We need a tray that guides a 66 g slide-in battery inside a quadcopter's hull and carries the boards round it. Datum in mm: x across, y rearward, z up.

- Pack: 37 wide, z 34.3 to 54.1, enters from behind until its front is at y 1. A moulding stub stands on that front at x 10, z 46.8. Its latch, 14 wide, rides on top from y 32 back.
- Battery plug: 14.5 x 5.6, with ears 1.2 x 3, centred on x −7, face y 0.6, foot z 46.8. Its solder must not take the pack's push.
- Flight board, underside z 59.5: (±16.5, 3.5), (±16.5, 52.5).
- Video board, top z 26: (±13, 5), (±13, 34).
- Satellite board's damper necks, 4 mm, for a 1.2 panel: (±12.5, −24), (±12.5, −14).
- Hull posts: (±20, −12), z 54.7; (±7, 55), z 26. Their 1.7 mm screws come from below; the front two pass through the tray into the top shell's bosses, which stand on it at z 55.9.
- Three 1 mm motor wires, 2 apart, rise on each side at y 12 and 37.

The hull's walls are 45.5 apart. The rear hinge bracket crosses under the tray, its top at z 32.4. It reaches from y 42.7 back to 50.3 in the middle and to 55 at the tray's sides, and passes ahead of the rear posts. A landing adds 4 N. Yearly need: 50,000.

One PC-ABS moulding does the guiding and the carrying. The pack runs in a tunnel, formed by a single long slide. It has 0.25 mm of play at the front and widens by about half a degree toward the tail, so the slide draws and the pack finds its way in.

The plug drops into a cradle that holds it by its ears, and the tray takes the push and pull. A 10 mm square window in the end wall lets the pack's stub stand free. The roof is open where the latch travels, and further windows in roof and floor save mass.

The flight and video boards sit on 3.1 mm posts with pilots for 1.4 mm screws, and the posts' roots are rounded. A 1.2 mm shelf reaches forward for the dampers, whose grooves set that thickness. On both sides, combs with 0.9 mm slots grip the 1 mm wires, so a tug doesn't reach their plugs.

CAD program (CadQuery, mm):

```python
"""Battery tray."""

import math
import cadquery as cq

PLATE = 1.2
DRAFT, PIN_DRAFT, BOSS_DRAFT = 0.6, 0.8, 1.2
COVE_R = 0.6
BIG_PILOT = 1.35
BIG_HOLE = 1.9
BIG_BOSS = 3.6
SMALL_PILOT = 1.1
SMALL_BOSS = 3.1
PACK_X, PACK_Y, PACK_Z, PACK_SPLIT, PACK_R = 18.5, (1, 68), (34.3, 54.1), 46.8, 2
PACK_PLAY, PACK_FLOAT = 0.25, 0.1
TRAY_X, TRAY_Y, TRAY_Z = 20, (-0.2, 58.3), (32.5, 55.9)
SHELF_X, SHELF_Y = 16, -28.5
TRAY_FRONT_SCREW, TRAY_REAR_SCREW, UNDER_TRAY_Z = (20, -12), (7, 55), 26
LATCH_X = 7
LATCH_ROOT_Y = 48
PLUG_X, PLUG_W, PLUG_L, PLUG_EAR = -7, 14.5, 5.6, (1.2, 3)
CASE_GATE_X, GATE_WINDOW = 10, (10, 10)  # the case is gated at its plug end, opposite a window of the tray
FLIGHT_Z = 59.5
PHASE_Y = (12, 37)
PHASE_PITCH = 2
COMB_X, COMB_L, COMB_SLOT = 20.8, 1.6, 0.9  # grips the motor wires
FLIGHT_SCREWS = [(16.5, 3.5), (16.5, 52.5)]
VIDEO_SCREWS = [(13, 5), (13, 34)]
GPS_DAMPERS = [(12.5, -24), (12.5, -14)]
DAMPER_NECK = 4


def pairs(*points):
    """Each (x, y) and its mirror image."""
    return [(side * x, y) for x, y in points for side in (1, -1)]


def outline(corners):
    """A sketch through (x, y) or (x, y, radius); the corners are the right half."""
    corners = [*corners, *((-c[0], *c[1:]) for c in reversed(corners))]
    sketch = cq.Sketch().polygon([c[:2] for c in corners + corners[:1]])
    for x, y, radius in (c for c in corners if len(c) > 2):
        sketch = sketch.reset().vertices(cq.selectors.NearestToPointSelector((x, y, 0))).fillet(radius)
    return sketch.reset()


def peg(places, d, z0, z1, draft=DRAFT):
    """Drafted bosses or core pins from their root z0 to their tip z1, where they are d across."""
    root = d / 2 + abs(z1 - z0) * math.tan(math.radians(draft))
    cone = cq.Solid.makeCone(root, d / 2, abs(z1 - z0), cq.Vector(0, 0, z0), cq.Vector(0, 0, z1 - z0))
    return cq.Workplane("XY").pushPoints(places).eachpoint(lambda loc: cone.moved(loc), True)


def rib(x, y, z0, z1, draft=DRAFT):
    """A drafted rib or pocket from its root z0 to its tip z1, where it spans x and y."""
    more = abs(z1 - z0) * math.tan(math.radians(draft))
    return (
        cq.Workplane("XY", origin=(sum(x) / 2, sum(y) / 2, z0))
        .rect(x[1] - x[0] + 2 * more, y[1] - y[0] + 2 * more)
        .extrude(z1 - z0, taper=draft)
    )


def block(x, y, z):
    return cq.Workplane("XY", origin=(x[0], y[0], z[0])).box(x[1] - x[0], y[1] - y[0], z[1] - z[0], centered=False)


def tunnel(reach):
    """The battery's room in the tray, drafted toward the tail."""
    start = PACK_Y[0] - PACK_FLOAT
    sections = []
    for y in (start, reach):
        more = PACK_PLAY + (y - PACK_Y[0]) * math.tan(math.radians(0.52))
        section = (
            cq.Sketch()
            .rect(2 * (PACK_X + more), PACK_Z[1] - PACK_Z[0] + 2 * more)
            .vertices()
            .fillet(PACK_R - 0.5 + more)
            .reset()
        )
        sections.append(section.moved(cq.Location(cq.Vector(0, 0, start - y))))
    return (
        cq.Workplane("XZ", origin=(0, start, sum(PACK_Z) / 2))
        .placeSketch(*sections)
        .loft(ruled=True)
        .faces("<Y")
        .edges()
        .fillet(COVE_R)
    )


def gate_window():
    """In the tunnel's end wall: the stub of the battery case's gate stands free in it."""
    wide, high = GATE_WINDOW
    return (
        block(
            (CASE_GATE_X - wide / 2, CASE_GATE_X + wide / 2),
            (TRAY_Y[0] - 1, PACK_Y[0] + 1),
            (PACK_SPLIT - high + 2, PACK_SPLIT + 2),
        )
        .edges("|Y")
        .fillet(1.5)
    )


def plug_pocket():
    """The plug and its ears drop into this, so that the tray takes the pack's push and pull off the solder."""
    back, play = PLUG_Y - PLUG_L, 0.05
    plug, ears = (
        rib((PLUG_X - half - play, PLUG_X + half + play), (back - play, y + play), TRAY_Z[1] + 1, PACK_SPLIT - 0.1)
        for half, y in ((PLUG_W / 2, 10), (PLUG_W / 2 + PLUG_EAR[0], back + PLUG_EAR[1]))
    )
    return plug.union(ears)


PLUG_Y = PACK_Y[0] - 0.4

shelf = TRAY_Z[1] - PLATE
x, y = TRAY_FRONT_SCREW

tray = (
    cq.Workplane("XY", origin=(0, 0, TRAY_Z[1]))
    .placeSketch(outline([(TRAY_X, TRAY_Y[0] - 0.2, 1), (TRAY_X + 0.55, TRAY_Y[1])]))
    .extrude(TRAY_Z[0] - TRAY_Z[1], taper=DRAFT)
)
tray = tray.union(
    cq.Workplane("XY", origin=(0, 0, shelf))
    .placeSketch(
        outline([(SHELF_X, SHELF_Y, 3), (SHELF_X, y - 3, 1), (x + 2.5, y - 3, 2), (x + 2.5, y + 3, 2), (TRAY_X - 2, y + 3, 1), (TRAY_X - 2, 0.5)])
    )
    .extrude(PLATE)
)

# the plug's cradle, with coves under the shelf and along the end wall
cradle = PLUG_W / 2 + PLUG_EAR[0] + PLATE
tray = tray.union(
    rib((PLUG_X - cradle, PLUG_X + cradle), (PLUG_Y - PLUG_L - PLATE, 0.3), shelf + 0.1, PACK_SPLIT - PLATE)
)
under_shelf = cq.selectors.BoxSelector(
    (-SHELF_X - 1, PLUG_Y - PLUG_L - 2 * PLATE, shelf - 0.1), (SHELF_X + 1, 0, shelf + 0.1)
)
along_wall = cq.selectors.BoxSelector(
    (-SHELF_X - 1, -1, PACK_SPLIT - PLATE - 0.1), (SHELF_X + 1, 0, shelf - 0.1)
)
tray = tray.edges(under_shelf + along_wall).fillet(COVE_R)

gusset = (
    cq.Workplane("YZ", origin=(TRAY_X - 4.3, 0, 0))
    .polyline([(0.3, shelf + 0.1), (y - 2, shelf + 0.1), (y - 2, shelf - 0.6), (0.3, shelf - 2.8)])
    .close()
    .extrude(1)
)
tray = tray.union(gusset).union(gusset.mirror("YZ"))

# screw bosses
tray = (
    tray.union(peg(pairs(*FLIGHT_SCREWS), SMALL_BOSS, TRAY_Z[1] - 0.3, FLIGHT_Z))
    .union(peg(pairs(*VIDEO_SCREWS), SMALL_BOSS, TRAY_Z[0] + 0.3, UNDER_TRAY_Z, BOSS_DRAFT))
    .union(peg(pairs(TRAY_REAR_SCREW), BIG_BOSS, TRAY_Z[0] + 0.3, UNDER_TRAY_Z, BOSS_DRAFT))
)
tray = (
    tray.edges("%CIRCLE")
    .filter(lambda e: e.IsClosed() and TRAY_Z[0] - 0.1 < e.Center().z < TRAY_Z[1] + 0.1)
    .fillet(COVE_R)
)

# blind holes for thread-forming screws, d across at half their depth, with their lead-ins
for places, d, mouth, end in (
    (pairs(*FLIGHT_SCREWS), SMALL_PILOT, FLIGHT_Z, FLIGHT_Z - 3.6),
    (pairs(*VIDEO_SCREWS), SMALL_PILOT, UNDER_TRAY_Z, UNDER_TRAY_Z + 5),
    (pairs(TRAY_REAR_SCREW), BIG_PILOT, UNDER_TRAY_Z, UNDER_TRAY_Z + 5.5),
):
    tray = tray.cut(peg(places, d - abs(end - mouth) * math.tan(math.radians(PIN_DRAFT)), mouth, end, PIN_DRAFT))
    tray = tray.cut(peg(places, d, mouth, mouth + math.copysign(0.25, end - mouth), 45))

# combs: each motor wire is pressed into its slot below its plug
tray = tray.union(
    cq.Workplane("XY", origin=(0, 0, shelf))
    .pushPoints(pairs(*((COMB_X, row) for row in PHASE_Y)))
    .rect(2 * COMB_L, 4 * PHASE_PITCH)
    .extrude(PLATE)
)
tray = tray.cut(
    cq.Workplane("XY", origin=(0, 0, shelf))
    .pushPoints(pairs(*((COMB_X + COMB_L / 2, row + k * PHASE_PITCH) for row in PHASE_Y for k in (-1, 0, 1))))
    .rect(COMB_L, COMB_SLOT)
    .extrude(PLATE)
)

tray = tray.cut(tunnel(TRAY_Y[1] + 1)).cut(gate_window())
for window in ((7, 27), (31, 51)):
    tray = tray.cut(block((-13.5, 13.5), window, (PACK_Z[1] - 1, TRAY_Z[1] + 1)).edges("|Z").fillet(3))
    tray = tray.cut(block((-10.3, 10.3), window, (TRAY_Z[0] - 1, PACK_Z[0] + 1)).edges("|Z").fillet(3))
tray = tray.cut(
    block((-LATCH_X - 0.8, LATCH_X + 0.8), (LATCH_ROOT_Y, TRAY_Y[1] + 1), (PACK_Z[1], TRAY_Z[1] + 1))
)  # the latch's way
tray = tray.cut(plug_pocket())
tray = tray.cut(block((-8.5, 8.5), (SHELF_Y + 3, -7.8), (shelf - 1, TRAY_Z[1] + 1)).edges("|Z").fillet(1))

for places, d in ((pairs(*GPS_DAMPERS), DAMPER_NECK), (pairs(TRAY_FRONT_SCREW), BIG_HOLE)):
    tray = tray.cut(
        cq.Workplane("XY", origin=(0, 0, shelf)).pushPoints(places).circle(d / 2).extrude(PLATE)
    )

result = tray
```
